- One friction face of a slip clutch in a robot's wrist. It presses a hardened steel gear and must turn with the clutch's sleeve, not with the gear.
- Datum: the gear's flat back, square to the shaft. It is an annulus from 12 to 22.5 mm across.
- Sleeve: shank 12 mm across with two flats 10.5 mm apart, running from 0.2 mm inside the gear's back to beyond the clutch's nut.
- Disc spring behind this part: 23 mm outside, pushing with 1.9 kN at its outer edge. Its near edge is 1.5 mm from the gear.
- A guard leaves a 26 mm round room.
- The clutch slips at 3.3 N m, of which this face takes about 2.
- Slips are short and greased.
- Needed: 2 a year.

Steel on steel could seize here under 1.9 kN, so the plate is phosphor bronze, which slides well on a hardened, greased gear. Hard-rolled sheet comes flat and at thickness, so laser cutting and deburring finish it.

The outside is 23 mm. That covers the gear's whole back and gives the spring's outer edge a seat. The spring pushes almost straight over the gear's rim, so the plate is squeezed and hardly bent, and 1.5 mm is enough. Pressing near the rim also gives the friction its longest lever.

The hole is a circle of 12.2 mm cut off by two flats 10.7 mm apart. It slides along the sleeve with 0.1 mm on each side, so the spring can follow wear, and the flats carry the torque.

CAD program (CadQuery, mm):

```python
"""Clutch plate."""

import cadquery as cq

WRIST_GEAR_BORE = 12  # it has no hub, and is held by the slip clutch
CLUTCH_FLATS = 10.5
CLUTCH_PLATE = (23, 1.5)

thickness = CLUTCH_PLATE[1]

opening = (
    cq.Workplane("XY")
    .circle(WRIST_GEAR_BORE / 2 + 0.1)
    .extrude(thickness)
    .intersect(cq.Workplane("XY").rect(CLUTCH_FLATS + 0.2, CLUTCH_PLATE[0]).extrude(thickness))
)

result = cq.Workplane("XY").circle(CLUTCH_PLATE[0] / 2).extrude(thickness).cut(opening)
```
